A shaft-mounted gearbox needs something to stop it turning round its own shaft, with up to 300 Nm in either direction. Take the shaft's axis as zero, looking at the gearbox's side face.

That face has four M6 threads, 14 mm deep, on a 92 mm circle at 45 degrees and every 90 on. The fixed point is a horizontal M10 screw at 115 mm to the right and 94 mm down, in a plate edge 12 mm from the gearbox's face. A rubber-metal bush, 28 mm across and 12 long, goes on this screw, so that the gearbox can follow the shaft's run-out. The 32 mm shaft passes through the middle. Around it, out to a 60 mm radius, a fixed cover stands only 9.5 mm from the gearbox. Ten a year, indoors.

The fixed point is 148.5 mm from the shaft, so 300 Nm becomes 2.0 kN at the bush. A flat plate of S235, 6 mm thick, carries this in its own plane: 60 mm out from the shaft it is about 92 mm wide and sees 21 MPa.

Its outline joins a 58 mm radius round the gearbox's screws to a 26 mm radius round the bush by straight tangents. That leaves 12 mm of steel round the eye. The eye is bored to 27.92 mm after laser cutting, for a press fit.

Only 3.5 mm is free between the arm and the fixed cover, so the four M6 screws are countersunk. A 60 mm hole clears the shaft. The eye, the four countersinks and the back out to 58 mm from the shaft's axis, where it lies on the gearbox, are masked, and paint finishes the rest.

CAD program (FreeCAD, mm):

```python
"""Torque arm."""

import math
import FreeCAD as App
import Part
from FreeCAD import Vector

CLEAR = {3: 3.4, 4: 4.5, 5: 5.5, 6: 6.6, 8: 9, 10: 11, 12: 13.5}


def polar(radius, angle):
    return (radius * math.cos(math.radians(angle)), radius * math.sin(math.radians(angle)))


def bolt_circle(diameter, count, start=0):
    return [polar(diameter / 2, start + 360 * k / count) for k in range(count)]


HOUSING_Z = 685  # height above the floor of the underside of the housing that carries the shaft
SEAT_SHIM = (CLEAR[10], 26, 1)  # shims, 1 thick, between that housing and the plate whose edge takes the M10 screw
TOP_Z = HOUSING_Z - SEAT_SHIM[2]
TOP_T = 20
CAM_Z = 768
ARM_T, ARM_EYE, ARM_BUSH, ARM_SCREWS = 6, (115, TOP_Z - TOP_T / 2 - CAM_Z), (28, 12), bolt_circle(92, 4, 45)
ARM_EYE_D = ARM_BUSH[0] - 0.08  # bored, for a press fit


def hole(d, depth, top):
    return Part.makeCylinder(d / 2, depth, top - Vector(0, 0, depth))


def lead_in(d, size, top):
    return Part.makeCone(d / 2, d / 2 + size, size, top - Vector(0, 0, size))


eye, big, small = Vector(*ARM_EYE, 0), 58, 26
turn = math.degrees(math.acos((big - small) / eye.Length))
along = eye * (1 / eye.Length)
ways = [App.Rotation(Vector(0, 0, 1), side * turn).multVec(along) for side in (1, -1)]
outline = Part.Wire([
    Part.Arc(ways[0] * big, along * -big, ways[1] * big).toShape(),
    Part.LineSegment(ways[1] * big, eye + ways[1] * small).toShape(),
    Part.Arc(eye + ways[1] * small, eye + along * small, eye + ways[0] * small).toShape(),
    Part.LineSegment(eye + ways[0] * small, ways[0] * big).toShape(),
])
part = Part.Face(outline).extrude(Vector(0, 0, ARM_T))
part = part.cut(Part.makeCylinder(30, ARM_T))
part = part.cut(Part.makeCylinder(ARM_EYE_D / 2, ARM_T, eye))
for x, y in ARM_SCREWS:
    top = Vector(x, y, ARM_T)
    part = part.cut(hole(CLEAR[6], ARM_T, top))
    part = part.cut(lead_in(CLEAR[6], 3.5, top))  # countersunk for ISO 10642

result = part
Part.show(result)
```
